The drum is the upright shell of a coil turnstile's base. Heights are from the floor, angles from the coil car's side.
- It stands on a floor plate (top at 40) and carries a lid 1,420 across (underside at 470).
- Seven ribs and the lid bring it the slewing ring's tipping moment, 112 kN m in any direction.
- At −60° it meets a lock niche, 268 wide outside, full height and open outward.
- At ±90° it meets anchor pockets, 210 wide, with their tops at 193.
- At 180° a gearbox, 260 across and 328 tall, slides in upright over a plate whose top is at 50.
- At 0° hands must reach pipe unions 130 either side of centre, at heights 195 to 305, and hose nuts up to 368.
- At 90° a disc 300 across and a hatch unit 206 wide and 151 high must pass.
- Dirty hall. 10 a year.

One shell must carry the head and still let every unit inside come out sideways. Strength is easy: as a whole ring of 700 mean radius and 20 wall it sees 112 kN m / (π × 0.70² × 0.02) = 3.6 N/mm². At any one height the openings take out less than a third of its circumference, and even twice that stress would be small for S235.

It is plasma cut and rolled from one plate, so that it bends evenly. The gap between its ends takes the niche.

The drive's window is 310 × 370. Its sill is level with the sliding plate, and the gearbox has 25 each side and 42 above. The rear window, 360 × 200, starts at 220 and leaves 27 of shell over the pocket. The hand hole, 310 × 225, spans heights 170 to 395, which covers all the unions.

The pocket notches are milled after rolling. The windows wait until floor plate and lid are welded on and hold the shell round.

The model, in OpenSCAD:

```openscad
// Drum. Rolled from one whole plate; its notches and windows are cut once it is round.
// z = 0 is its lower edge, 40 above the floor; TOP_Z and the windows' sills are heights from the floor.

$fn = 96;
DRUM_FN = 360;
eps = 0.1;

PLATE_T = 40;
DRUM_R = 710;
DRUM_T = 20;
DRUM_IN = DRUM_R - DRUM_T;
TOP_Z = 470;
DRUM_H = TOP_Z - PLATE_T;
POCKET_ANGLES = [-90, 90];
POCKET_W = 190;
POCKET_H = 143;
POCKET_T = 10;
POCKET_NOTCH = [POCKET_W + 2 * POCKET_T, POCKET_H + POCKET_T];
SKID = [475, 240, 10];
// angle, width, height, sill
HAND_HOLE = [0, 310, 225, 170];  // valves, their unions and the supply hoses' nuts
REAR_HOLE = [90, 360, 200, 220];  // lubricating pinion and index sensors
DRIVE_HOLE = [180, 310, 370, PLATE_T + SKID[2]];  // motor and gearbox come out upright, with the head in place
WINDOWS = [HAND_HOLE, REAR_HOLE, DRIVE_HOLE];
WINDOW_CORNER = 25;
LOCK_ANGLE = -60;
NICHE_W = 228;
NICHE_T = 20;
NICHE_ARC = 2 * asin((NICHE_W / 2 + NICHE_T) / DRUM_IN);

module ring(outer_d, inner_d, z0, z1, arc = 360) {
    rotate_extrude(angle = arc, $fn = DRUM_FN)
        translate([inner_d / 2, z0])
            square([(outer_d - inner_d) / 2, z1 - z0]);
}

module pocket_notch() {
    translate([0, -POCKET_NOTCH[0] / 2, -eps])
        cube([DRUM_R + DRUM_T, POCKET_NOTCH[0], POCKET_NOTCH[1] + eps]);
}

module window(width, height, sill) {
    translate([0, 0, sill - PLATE_T + height / 2])
        rotate([90, 0, 90])
            linear_extrude(height = DRUM_R + DRUM_T)
                offset(r = WINDOW_CORNER)
                    offset(delta = -WINDOW_CORNER)
                        square([width, height], center = true);
}

module drum() {
    difference() {
        ring(2 * DRUM_R, 2 * DRUM_IN, 0, DRUM_H);
        rotate([0, 0, LOCK_ANGLE - NICHE_ARC / 2])
            ring(2 * (DRUM_IN + 2 * DRUM_T), 2 * (DRUM_IN - 2 * DRUM_T), -eps, DRUM_H + eps, NICHE_ARC);
        for (angle = POCKET_ANGLES)
            rotate([0, 0, angle])
                pocket_notch();
        for (w = WINDOWS)
            rotate([0, 0, w[0]])
                window(w[1], w[2], w[3]);
    }
}

drum();
```
